A measuring machine of about 700 kg, loaded, stands on four short uprights, and we need 480 of them a year. Each one stands on a steel plate whose top is 110 mm above the floor, and carries a 60 mm wide steel rail whose underside is at 380 mm. An M16 levelling stud comes up through the plate on the upright's axis and ends 34 mm above it. Two 40 mm square rails butt against its two inner faces, 30 mm from that axis, just above the plate. If the floor is uneven, two diagonal uprights may carry everything, 3.5 kN each. It is used indoors, behind covers.

The two heights fix the length at 270 mm, and the stud asks for a hollow piece. Square tube gives flat faces for the two lower rails to butt against, and a 60 mm section matches the rail above, so the sides are flush.

With a 4 mm wall the inside is 52 mm wide, which leaves 18 mm round the M16 stud. The steel section is about 868 mm², so 3.5 kN makes only 4 MPa. The wall is there for welding and stiffness, not strength.

S235 tube welds readily to its steel neighbours. The piece is sawn square at both ends, with no notches or end plates, and has one 5 mm hole halfway up one wall. It is coated with the finished frame.

The part in FreeCAD (millimetres):

```python
"""Leg. The origin is on its axis at half its height, 245 mm above the floor; z points up."""

import FreeCAD as App
import Part
from FreeCAD import Vector

CAB_Z = 95
BIG = 60
TUBE_WALL = 4
TUBE_R = 6
STAND_TOP = 440
PLATE_T = 15
SILL_Z = CAB_Z + PLATE_T
BACK = Vector(0, 1, 0)


def rounded_bar(width, height, length, r):
    """A bar centred on the origin, with its long edges rounded."""
    bar = Part.makeBox(width, height, length, Vector(-width / 2, -height / 2, -length / 2))
    return bar.makeFillet(r, [e for e in bar.Edges if e.BoundBox.ZLength > length / 2])


def tube(width, height, length, wall=TUBE_WALL, r=TUBE_R):
    outer = rounded_bar(width, height, length, r)
    inner = rounded_bar(width - 2 * wall, height - 2 * wall, length, r - wall)
    return outer.cut(inner)


def vent(z):
    """A hole that lets a closed tube breathe while it is welded."""
    return Part.makeCylinder(5 / 2, BIG, Vector(0, 0, z), BACK)


leg = tube(BIG, BIG, STAND_TOP - BIG - SILL_Z)
leg = leg.cut(vent(0))

result = leg
Part.show(result)
```
